Drawer pulls are sawn from a hollow aluminium extrusion, and the left end needs a cover that hands can brush against. One per pull and four pulls per cabinet make 4,000 a year.

Sizes are (forward of the drawer front's face, above its top edge), measured at the pull's sawn end:

- Outside corners: (−8, 2), (8, 2), (20, −7), (20, −20). Below −14 only a front skirt, 1.8 mm thick, remains.
- Hollow: (3, 0.3), (7.5, 0.3), (18.2, −7.8), (18.2, −12.3), (3, −12.3). A slit runs along its floor, open from 6.5 to 14.5 forward.
- The drawer front lies behind 0 and below 0, and stops 7 mm short of the pull's end.
- The cabinet wall is 5 mm beyond the end. Whatever lies above clears the top edge by at least 6 mm.

It must go on by hand without tools and stay on in an oily workshop.

A soft cap can grip inside the hollow and needs no screw, so I mould it in TPE. It must be an oil-resistant grade, such as TPU: common styrenic TPE swells and softens in mineral oil. At 4,000 a year the mould is worthwhile.

A hood reaches 11 mm back over the pull and covers the sawn edge, except for 6.5 mm on the underside. Its end stands 2 mm beyond the pull, leaving 3 mm to the cabinet wall. The hood's wall is about 1.7 mm, with 0.1 to 0.2 mm of play over the aluminium, and its outer edge is rounded by 1 mm.

Inside, a plug goes 9 mm into the hollow. The first 3 mm are a neck with 0.1 mm of play. Then a barb stands 0.3 mm oversize all round and tapers to its tip, so it starts easily and is squeezed as it goes in. Only over the slit does it find nothing to press on. The plug is itself hollow, which lets it give.

The hood is cut away where the drawer front passes, and at the lower rear corner. There the pull's sawn lower edge stays bare from 0 to 6.5 forward, where the slit begins, flush with the cap, and can cut a finger that reaches under, so I ask the pull's designer to have it broken by 0.5 mm before the cap goes on. The pull's floor is 1.7 mm thick, so 1.2 mm of it still meets the cap's end, and the cap needs no change for it. Drafts of 0.6 to 1° release the hood and the plug's bore from the mould. The barb stands 0.4 mm proud of the neck, an undercut: once the core inside the plug is drawn, the soft plug gives inward and strips off.

The part in FreeCAD (millimetres):

```python
"""Left cap. A hood over the pull's end, with a soft, hollow plug whose barb is squeezed into it; x = 0 is the pull's end, y runs back from the drawer front's face, and z up from its top edge."""

import math

import FreeCAD as App
import Part
from FreeCAD import Vector

PULL = [(8, 0), (8, 2), (-8, 2), (-20, -7), (-20, -20), (-18.2, -20), (-18.2, -14), (0, -14), (0, 0)]
PULL_VOID = [(-3, 0.3), (-7.5, 0.3), (-18.2, -7.8), (-18.2, -12.3), (-3, -12.3)]
CAP_END = 2
CAP_HOOD = 11
CAP_WALL = 1.6
CAP_PLUG, CAP_NECK, CAP_BARB = 9, 3, 0.3
CAP_NOTCH = [(-10, -25), (15, -25), (15, 2), (0, -14), (-10, -14)]


def inset(points, by):
    """The corners of a closed line whose legs are all moved to their left by one amount."""
    pts = [Vector(*p) for p in points]
    legs = [(b - a).normalize() for a, b in zip(pts, pts[1:] + pts[:1])]
    corners = []
    for i, p in enumerate(pts):
        u, v = legs[i - 1], legs[i]
        corners.append(p + (v - u) * (by / u.cross(v).z))
    return [(c.x, c.y) for c in corners]


def oblong(x0, x1, y0, y1):
    return [(x0, y0), (x1, y0), (x1, y1), (x0, y1)]


def outline(points, x, radius=0):
    """A closed wire of the points at one x, with its corners rounded if a radius is given."""
    corners = [Vector(x, *p) for p in points]
    if not radius:
        return Part.makePolygon([*corners, corners[0]])
    centres = [Vector(x, *p) for p in inset(points, radius)]
    arcs = []
    for i, c in enumerate(centres):
        u = c - centres[i - 1]
        v = centres[(i + 1) % len(centres)] - c
        out = [u.cross(Vector(1, 0, 0)), corners[i] - c, v.cross(Vector(1, 0, 0))]
        arcs.append([c + d.normalize() * radius for d in out])
    edges = []
    for arc, following in zip(arcs, arcs[1:] + arcs[:1]):
        edges.append(Part.Arc(*arc).toShape())
        edges.append(Part.LineSegment(arc[2], following[0]).toShape())
    return Part.Wire(edges)


def tapered(points, start, end, taper, radius=0):
    """A drafted block from x = start to x = end; it narrows if taper > 0 and keeps its corners sharp if radius is 0."""
    run = abs(end - start) * math.tan(math.radians(taper))
    near = outline(points, start, radius)
    far = outline(inset(points, run), end, radius - run if radius else 0)
    return Part.makeLoft([near, far], True, True)


CAP_ROOM = inset([*PULL[1:5], (PULL[0][0], PULL[4][1])], -0.1)


def cap_hood():
    hood = tapered(inset(CAP_ROOM, -CAP_WALL - 0.25), CAP_HOOD, -CAP_END, 1, radius=2)
    end_face = min(hood.Faces, key=lambda f: f.CenterOfMass.x)
    return hood.makeFillet(1, end_face.Edges)


neck = Part.Face(outline(inset(PULL_VOID, 0.1), 0, 0.7)).extrude(Vector(CAP_NECK, 0, 0))
barb = tapered(inset(PULL_VOID, -CAP_BARB), CAP_NECK, CAP_PLUG, 6, radius=1.1)

part = (
    cap_hood()
    .cut(tapered(CAP_ROOM, 0, CAP_HOOD, -0.6))
    .cut(tapered(oblong(-0.1, 15, -25, 0.1), 0, CAP_HOOD, -0.6))
    .cut(tapered(CAP_NOTCH, -CAP_END, CAP_HOOD, -0.6))
    .fuse(neck)
    .fuse(barb)
    .cut(tapered(inset(PULL_VOID, CAP_WALL), 0, CAP_PLUG, -1))
)

result = part.removeSplitter()
Part.show(result)
```
